In a servo's gear train this wheel takes the drive from one pinion and passes it to another on its own axis. Heights are from the deck's upper face, radii from the wheel's own axis.

The driving pinion has 12 teeth, module 0.3, 20 degrees, shift +0.35; it stands 9.6 mm away, with full teeth from 2.1 to 4.2 mm.

The driven pinion turns on a fixed pin on our axis. Its lower end is at 6.3 mm. From there to a shoulder at 9.5 mm its 11 teeth (module 0.4, 25 degrees, shift +0.2) are turned down to 4.83 mm. It can't start lower, as a fixed post 8 mm across holds the pin up to 6.2 mm.

Stay above 2.1 mm and below 10.2 mm. The radius may be 8.6 mm, but only 6.0 mm above 4.5 mm. Centres scatter by 0.1 mm. The torque reaches 0.135 N m, reversing. Quantity: 100,000 a year.

The centre distance fixes 2 x 9.6 / 0.3 - 12 = 52 teeth. They must run low, beside the post, while the pinion can only be held above it. So the wheel is a bell: a toothed rim below, and a hollow hub that rises round the post to a thick roof.

The rim is 1.4 mm wide, from 2.7 to 4.1 mm. It carries 0.135 / 0.0078 = 17.3 N. The deep cut and the thinning leave a tooth 0.51 mm thick at its foot, for a form factor of only 0.26, so the roots see 17.3 / (1.4 x 0.3 x 0.26) = 158 MPa. 7075-T6 aluminium yields at about 500 MPa, which suits such peaks; but its fatigue strength is only about 160 MPa, so this must not become the steady load. Hard anodising guards the flanks.

The hub's bore is 8.5 mm, 0.25 mm clear of the post all round, and its wall is 1.05 mm. The roof is 2.6 mm thick and broached to the pinion's turned-down outline, so teeth carry the torque.

The teeth are cut deep, with a shift of -0.45, to clear the pinion's roots. Each is also thinned by 0.065 mm, for the scatter of centres and the coat's growth.

CAD program (FreeCAD, mm):

```python
"""Second wheel.

z = 0 is the rim's underside, 2.7 mm above the deck's upper face.
The _Z levels count from the servo's bottom face, 23.1 mm below the deck's upper face.
"""

import math
import FreeCAD as App
import Part
from FreeCAD import Vector


class Gear:
    def __init__(self, module, teeth, angle, shift, backlash):
        self.module = module
        self.teeth = teeth
        self.angle = angle
        self.shift = shift
        self.backlash = backlash


PINION_LASH = 0.01
FAST, LOADED = (20, 0.35, -0.45), (25, 0.2, -0.2)  # pressure angle, and the shifts of pinion and wheel; the fast wheels are cut deep to clear the roots
FAST_LASH = 0.065
THIRD_LASH = 0.09


def mesh(module, pinion, wheel, angle, shift, wheel_shift, lash):
    """A pinion, its wheel and their centre distance."""
    return Gear(module, pinion, angle, shift, PINION_LASH), Gear(module, wheel, angle, wheel_shift, lash), module * (pinion + wheel) / 2


_, SECOND_WHEEL, _ = mesh(0.3, 12, 52, *FAST, FAST_LASH)
SECOND_PINION, _, _ = mesh(0.4, 11, 37, *LOADED, THIRD_LASH)
SECOND_WHEEL_Z = (25.8, 27.2)
SECOND_HUB_Z = (30, 32.6)
CUP_DEEP, CUP_H = (z - SECOND_WHEEL_Z[0] for z in SECOND_HUB_Z)
CUP_BORE = 8.5
CUP_D = 10.6


def height(span):
    return round(span[1] - span[0], 3)


def tip_d(gear):
    return gear.module * (gear.teeth + 2 * gear.shift + 2)


def root_d(gear):
    return gear.module * (gear.teeth + 2 * gear.shift - 2.5)


def stub_d(pinion):
    """Across the hole for a pinion's turned-down teeth, which key it there; they are 0.03 mm larger, for a press fit."""
    return round(pinion.module * (pinion.teeth + 1), 1)


def spline(points):
    curve = Part.BSplineCurve()
    curve.interpolate(points)
    return curve.toShape()


def toothed(gear, outside=None):
    """The outline of a gear with one tooth on +x."""
    angle, pitch = math.radians(gear.angle), gear.module * gear.teeth / 2
    base, root, tip = pitch * math.cos(angle), root_d(gear) / 2, (outside or tip_d(gear)) / 2
    thickness = gear.module * (math.pi / 2 + 2 * gear.shift * math.tan(angle)) - gear.backlash

    def polar(r, turn):
        return Vector(r * math.cos(turn), r * math.sin(turn), 0)

    def flank(r, side, turn):
        roll = math.acos(min(base / r, 1))
        half = thickness / 2 / pitch + math.tan(angle) - angle - math.tan(roll) + roll
        return polar(r, turn + side * half)

    foot, step = root + gear.module / 4, 2 * math.pi / gear.teeth
    radii = [foot + (tip - foot) * k / 4 for k in range(5)]
    edges = []
    for k in range(gear.teeth):
        turn = k * step
        edges += [
            spline([flank(r, -1, turn) for r in radii]),
            Part.Arc(flank(tip, -1, turn), polar(tip, turn), flank(tip, 1, turn)).toShape(),
            spline([flank(r, 1, turn) for r in radii[::-1]]),
            Part.Arc(flank(foot, 1, turn), polar(root, turn + step / 2), flank(foot, -1, turn + step)).toShape(),
        ]
    return Part.Wire(edges)


cup = Part.makeCylinder(CUP_D / 2, CUP_H)
bore = Part.makeCylinder(CUP_BORE / 2, CUP_DEEP)
wheel = Part.Face(toothed(SECOND_WHEEL)).extrude(Vector(0, 0, height(SECOND_WHEEL_Z)))
stub = Part.Face(toothed(SECOND_PINION, stub_d(SECOND_PINION))).extrude(Vector(0, 0, CUP_H))

result = wheel.fuse(cup).cut(bore).cut(stub).removeSplitter()
Part.show(result)
```
